A camera cradle slides up and down in a 60° dovetail groove, 90 mm long and 13 mm deep, and its play must be taken up and locked from one side. Between the 0.5 mm low-friction strip that rubs on the moving flank and the parallel groove wall there is a gap of 5.3 mm, measured along the groove's floor. Flat-ended screws come through that wall, 7 mm above the floor: two M4 for adjustment at ±40 mm from mid-length, and two M6 for locking at ±25 mm. The 15 kg camera hangs 125 mm from the slide and tries to tip it out with 18 N m. The part filling the gap must stay put as the cradle moves; the strip is glued to it. Volume: 60 a year.

A loose bar between screws and slide spreads four point loads along the whole flank. It has to follow both 60° faces, so its section is a parallelogram: 5 mm wide along the floor, 13 mm high and 90 mm long. That leaves 0.3 mm in the gap for adjustment.

I mill it from flat aluminium bar, cutting both flanks in one set-up so that they stay parallel. Anodising protects it outdoors.

The screws come in level, but the bar's back leans at 60°. On the bare slope their flat tips would touch at an edge and push the bar up or down. Each therefore gets a flat-bottomed seat, 4.2 mm wide for the M4 screws and 6.2 mm for the M6, with 3 mm of metal left behind its centre. With their tips in these seats, the screws also stop the bar from travelling along the groove with the cradle, so it needs no end stops.

The part in FreeCAD (millimetres):

```python
"""Gib. Lies between the cradle's moving flank and the groove wall; the screws' tips stand in its seats and keep it there."""

import math
import FreeCAD as App
import Part
from FreeCAD import Vector

DOVETAIL = 60
FLANK = 1 / math.tan(math.radians(DOVETAIL))
CARRIER_TOP = 24
CARRIER_FOOT = -66
CARRIER_T = 20
CARRIER_BASE = 7
GUIDE_L = CARRIER_TOP - CARRIER_FOOT
GUIDE_H = CARRIER_T - CARRIER_BASE
GIB_T = 5
GIB_SEAT = 3
GIB_Z = 7
GIB_SCREWS = {4: (-40, 40), 6: (-25, 25)}  # M4 set screws adjust the gib, M6 knobs lock it


def profile(points, x):
    corners = [Vector(x, y, z) for y, z in points]
    return Part.Face(Part.makePolygon(corners + corners[:1]))


GIB_SEAT_Y = GIB_Z * FLANK - GIB_SEAT

gib = profile([(-GIB_T, 0), (0, 0), (GUIDE_H * FLANK, GUIDE_H), (GUIDE_H * FLANK - GIB_T, GUIDE_H)], -GUIDE_L / 2).extrude(Vector(GUIDE_L, 0, 0))
for size, places in GIB_SCREWS.items():
    for x in places:
        gib = gib.cut(Part.makeCylinder((size + 0.2) / 2, GIB_T + GIB_SEAT_Y, Vector(x, -GIB_T, GIB_Z), Vector(0, 1, 0)))

result = gib
Part.show(result)
```
